Seven hinges in a folding machine need the same body, 1,050 a year. It carries the hinge bearings and the linkage of an air cylinder (up to 483 N). Origin on the hinge axis: x along it, y toward the blade, z up.
- Bearing plates on faces x ±45, their feet at z −37: M5 at z −26, y −4 and 11; at the −x end, 4 and −11.
- Linkage passes vertically: |x| ≤ 16.5, y −7 to 40.
- An 8 mm thick lever swings on a pin 8 × 60 at y −15, z −30; the pin must be removable.
- Two shock absorbers, M10 × 1, upright at x ±27, y 20.
- Cylinder hangers on face z −64: M5 at x ±26, y −13 and −3.5.
- Two 16 mm guide rods along y, x ±47, z −51; bushes 18 × 20.
- Setting plate on face y 44: M6 at x ±26, 4 mm dowels at x ±35, z −44.
- Top below z −12: M5 rest screws at (±40, 25), 4 mm buffer hole at (0, −20).

The positions of bearings, pin, rods and absorbers must agree with each other, so they belong in one piece. I mill it from 6061-T6 bar in three vise set-ups, drill the end holes afterwards and anodise it.

It has two steps. The lower one is 116 mm wide, because the guide bores need it; 2 mm of wall remains outside them. The bores run the full 62 mm, with room for a bush at each end. The upper step is only 90 mm wide, so the bearing plates stand on the ledge beside it.

A well of 39 × 50.5 mm goes right through for the linkage. Behind it a 12 mm slot takes the lever and stops 3 mm under the top, and the buffer snaps into that roof.

The pin's bore is blind, 60.5 mm deep, and the bearing plate closes it. A 4 mm hole from the other end lets a punch drive the pin out. The absorbers screw into 15 mm of thread, with a clear hole below.

The part in CadQuery (millimetres):

```python
"""Hinge block."""

import math
import cadquery as cq

AXIS_Z = 829
ROCKER_PIN = -15 - 30j
TRUNNION = 20 - 150j
BLOCK_TOP, BLOCK_STEP, BLOCK_BOTTOM = -15, -37, -64
HEAD_HALF, HEAD_Y = 45, (-28, 30)
BASE_HALF, BASE_Y = 58, (-18, 44)
BLOCK_R = 2
WELL_HALF, WELL_Y, WELL_R = 19.5, (-9, 41.5), 6.5  # the links and the fork rise through the block
ROCKER_SLOT_W, ROCKER_SLOT_Y, ROCKER_SLOT_TOP = 12, -25.5, -18
PIN_D = 8
PIN_PRESS = -0.02
PIN_SLIDE = 0.02
PIVOT_PIN_L = 60
PIVOT_DEPTH = PIVOT_PIN_L + 0.5  # the bearing plate shuts the pin in
KNOCK_OUT_D, KNOCK_OUT = 4, ROCKER_PIN - (1 + 1j)  # with the bearing plates off, a 3 mm punch drives the pin out; the hole lies aside of a plate's screw
ABSORBER_X = 27
ABSORBER_D = 10
ABSORBER_THREAD = 15
ABSORBER_HOLE = 10.5
ABSORBERS = [(s * ABSORBER_X, TRUNNION.real) for s in (-1, 1)]
HANGER_X = 26
HANGER_SCREW_YS = (-13, -3.5)
EAR_SCREWS = [(-4, -26), (11, -26)]
FACE_SCREWS, FACE_DOWELS = [(-26, -44), (26, -44)], [(-35, -44), (35, -44)]
DOWEL_D = 4
DOWEL_DEPTH = 6
HANGER_THREAD, FACE_THREAD, EAR_THREAD, TOP_THREAD = 10.5, 13.5, 13, 12
FACE_RUN_OUT = 2  # pitches; the holes end short of the absorbers
REST_STOPS = [(-40, 25), (40, 25)]
BUFFER_Y = -20
BUFFER_HOLE = 4
GUIDE_Y = 47
GUIDE_Z = 778
GUIDE_BUSH_D = 18
LEAD_IN, DRILL_POINT = 0.5, 118
PITCH = {2.5: 0.45, 3: 0.5, 4: 0.7, 5: 0.8, 6: 1, 8: 1.25, 10: 1.5, 12: 1.75}

# the block's sides, each facing outward
TOP = cq.Workplane("XY", origin=(0, 0, BLOCK_TOP))
BOTTOM = cq.Workplane("YX", origin=(0, 0, BLOCK_BOTTOM))  # points are (y, x)
FRONT = cq.Workplane("XZ", origin=(0, BASE_Y[0], 0))
BACK = cq.Workplane("ZX", origin=(0, BASE_Y[1], 0))  # points are (z, x)
RIGHT = cq.Workplane("YZ", origin=(HEAD_HALF, 0, 0))
LEFT = cq.Workplane("ZY", origin=(-HEAD_HALF, 0, 0))  # points are (z, y)


def bore(body, d, side, points, depth):
    return body.copyWorkplane(side).pushPoints(points).hole(d, depth)


def tap(body, d, side, points, depth, run_out=3):
    """A blind thread, drilled some pitches deeper."""
    body = bore(body, d, side, points, depth)
    return bore(body, d - PITCH[d], side, points, depth + run_out * PITCH[d])


def seat(body, d, side, points, depth):
    """A reamed or bored seat with its lead-in."""
    return body.copyWorkplane(side).pushPoints(points).cskHole(d, d + 2 * LEAD_IN, 90, depth)


def slab(half, ys, bottom, top, r):
    """A block with rounded upright edges."""
    return (
        cq.Workplane("XY", origin=(0, ys[0], bottom))
        .box(2 * half, ys[1] - ys[0], top - bottom, centered=(True, False, False))
        .edges("|Z")
        .fillet(r)
    )


HANGER_SCREWS = [(s * HANGER_X, y) for s in (-1, 1) for y in HANGER_SCREW_YS]

rocker_slot = (
    cq.Workplane("XY", origin=(0, ROCKER_SLOT_Y / 2, BLOCK_BOTTOM))
    .slot2D(-ROCKER_SLOT_Y, ROCKER_SLOT_W, 90)
    .extrude(ROCKER_SLOT_TOP - BLOCK_BOTTOM)
)

body = (
    slab(BASE_HALF, BASE_Y, BLOCK_BOTTOM, BLOCK_STEP, BLOCK_R)
    .union(slab(HEAD_HALF, HEAD_Y, BLOCK_STEP, BLOCK_TOP, BLOCK_R))
    .cut(slab(WELL_HALF, WELL_Y, BLOCK_BOTTOM, BLOCK_TOP, WELL_R))
    .cut(rocker_slot)
)

body = seat(body, PIN_D + PIN_SLIDE, RIGHT, [(ROCKER_PIN.real, ROCKER_PIN.imag)], PIVOT_DEPTH)
drill_point = cq.Solid.makeCone(  # the drill's point
    PIN_D / 2,
    0,
    PIN_D / 2 / math.tan(math.radians(DRILL_POINT / 2)),
    cq.Vector(HEAD_HALF - PIVOT_DEPTH, ROCKER_PIN.real, ROCKER_PIN.imag),
    cq.Vector(-1, 0, 0),
)
body = body.cut(drill_point)
body = bore(body, KNOCK_OUT_D, LEFT, [(KNOCK_OUT.imag, KNOCK_OUT.real)], 2 * HEAD_HALF - PIVOT_DEPTH)

body = bore(body, ABSORBER_D, TOP, ABSORBERS, ABSORBER_THREAD)  # M10 x 1
body = bore(body, ABSORBER_HOLE, BOTTOM, [(y, x) for x, y in ABSORBERS], BLOCK_TOP - BLOCK_BOTTOM - ABSORBER_THREAD)
body = bore(body, BUFFER_HOLE, TOP, [(0, BUFFER_Y)], BLOCK_TOP - ROCKER_SLOT_TOP)
body = tap(body, 5, TOP, REST_STOPS, TOP_THREAD)
body = tap(body, 5, BOTTOM, [(y, x) for x, y in HANGER_SCREWS], HANGER_THREAD)

guides = [(s * GUIDE_Y, GUIDE_Z - AXIS_Z) for s in (-1, 1)]
body = seat(body, GUIDE_BUSH_D, FRONT, guides, BASE_Y[1] - BASE_Y[0])
body = seat(body, GUIDE_BUSH_D, BACK, [(z, x) for x, z in guides], BASE_Y[1] - BASE_Y[0])

body = tap(body, 6, BACK, [(z, x) for x, z in FACE_SCREWS], FACE_THREAD, FACE_RUN_OUT)
body = seat(body, DOWEL_D + PIN_PRESS, BACK, [(z, x) for x, z in FACE_DOWELS], DOWEL_DEPTH + 1.5)
body = tap(body, 5, RIGHT, EAR_SCREWS, EAR_THREAD)
body = tap(body, 5, LEFT, [(z, -y) for y, z in EAR_SCREWS], EAR_THREAD)

result = body
```
